- Closes the open rear of a machine's cross beam, which holds cables and a warm stepper motor.
- Datum: the beam's centre, seen from behind, x to the right (mm).
- The beam is 98 high. Columns at its ends, flush with its rear, run from x ±230 to ±260. They have M4 threads at x ±248, heights ±15, in a 6 mm wall.
- The motor is 56 square, centred at x -190, height 7, its end 2 inside the opening. It needs air.
- Two stick-on clips for an air tube, 10 x 12, go on at x -110 and -180, height 29.
- No load but a hand. Its edges are touched, and the deburring drum takes only 300 mm.
- 300 a year, removed for cable work.

This is a flat lid with no load, so it is 1.5 mm DC01 sheet, cut by laser and powder coated. No fold is needed, because the columns' rear faces are flush with the beam.

It measures 512 x 96 mm. That laps each column by 26 mm, stays 4 mm inside the columns' outer edges and 1 mm inside the beam's height. Four M4 screws hold it.

Six upright slots, 50 x 4 mm at 10 mm pitch, stand behind the motor and give about 1,180 mm² of opening. The clip at x -180 covers the tops of two of them in part, which costs little air but some of its glued area.

At 512 mm the sheet is too long for the drum, so rim and slots are chamfered on a mill. The chamfer is 0.3 mm on both faces, because without it the laser's cut would stay sharp where hands touch it.

The part in CadQuery (millimetres):

```python
"""Beam back."""

import math
import cadquery as cq

SHEET = 1.5
VENT = (50, 4)
BEAM_H = 98
X_COVER = (512, 80, 3)
BEAM_SHIFT = 8
X_COVER_SCREWS = [(x, z) for x in (-251, 251) for z in (-15, 15)]
BEAM_BACK_SCREWS = [(math.copysign(248, x), z) for x, z in X_COVER_SCREWS]
X_TRAVEL = 300
BELT_V = 15
MOTOR_PAST = 40
CLEARANCE = {3: 3.4, 4: 4.5, 5: 5.5, 6: 6.6}
EDGE_BREAK = 0.3  # the chamfer on cut edges that a hand meets


def make_beam_back():
    return (
        cq.Workplane("XY")
        .rect(X_COVER[0], BEAM_H - 2)
        .extrude(SHEET)
        .edges("|Z")
        .fillet(2)
        .faces(">Z")
        .workplane(origin=(-X_TRAVEL / 2 - MOTOR_PAST, BELT_V - BEAM_SHIFT, 0))
        .rarray(10, 1, 6, 1)
        .slot2D(*VENT, angle=90)
        .cutThruAll()
        .faces("|Z")
        .edges()
        .chamfer(EDGE_BREAK)  # rim and slots, on both faces
        .faces(">Z")
        .workplane(origin=(0, 0, 0))
        .pushPoints(BEAM_BACK_SCREWS)
        .hole(CLEARANCE[4])
    )


result = make_beam_back()
```
